Four lugs under the front of a lift table's deck form its two hinges. In each hinge the end of a 10 mm thick scissor arm sits between two lugs, on a pin.

- Datum: the pin's axis. The underside of the deck sheet is 21.5 mm above it, and the rear face of a cross rib under the deck is 25 mm ahead of it. The lug may be fixed to both.
- The pin is 19.9 mm in diameter and must pass through both lugs and the arm's bush by hand. Up to 0.5 mm of play is allowed.
- With the table folded, other arms lie below: go no lower than 35 mm under the axis.
- Load: up to 1.4 kN on a lug, downward, with 1.5 times the rated load on the deck and all of the front share on one hinge. With goods at the rear edge the pull can turn slightly upward.
- Dry indoor use.
- Yearly need: 8,000.

The load is small: 1,400 N on a 20 x 8 mm bearing area is 9 MPa. Plain S235 plate, 8 mm thick, is ample and welds easily to the deck.

What matters more is that the pins go in. The hole is drilled to 20.25 mm, which gives a 19.9 mm pin 0.35 mm of play. With the four lugs held in a welding jig, that play absorbs the remaining misalignment, and nobody has to ream the holes in line under a finished deck.

The outline is laser-cut. Below the pin it is a 20 mm radius, which leaves about 10 mm of metal round the hole and stays 15 mm inside the height limit. The top edge is 55 mm long, from 30 mm behind the axis to 25 mm ahead, and lies against the sheet. The front edge is square and butts on the cross rib. Welded along both edges, the lug passes its load into the rib as well as the thin sheet, whether the deck pushes down or pulls up. It is powder coated together with the deck, with the four holes plugged: some 0.08 mm of powder on the wall of a hole would take 0.16 mm off its diameter and leave the pin only 0.19 mm of play.

The part in OpenSCAD (millimetres):

```openscad
// Deck lug.

$fn = 96;

SHEET = 2.5;
ROLLER_D = 38;
PIVOT_X = 855;
RIB = [20, 40];
RIB_XS = [470, 890];
DECK_LUG_R = 20;
DECK_LUG_T = 8;
DECK_LUG_TAIL = 30;
DECK_LUG_HOLE = 20.25;
DECK_PIN_DROP = 2 * SHEET + ROLLER_D / 2;

// A flat piece about its middle plane; holes are [x, y, diameter].
module plate(thickness, holes = []) {
    linear_extrude(height = thickness, center = true)
        difference() {
            children();
            for (h = holes)
                translate([h[0], h[1]])
                    circle(d = h[2]);
        }
}

top = DECK_PIN_DROP - SHEET;
front = RIB_XS[1] - RIB[0] / 2 - PIVOT_X;

plate(DECK_LUG_T, [[0, 0, DECK_LUG_HOLE]])
    hull() {
        circle(r = DECK_LUG_R);
        polygon([[front, 0], [front, top], [-DECK_LUG_TAIL, top]]);
    }
```
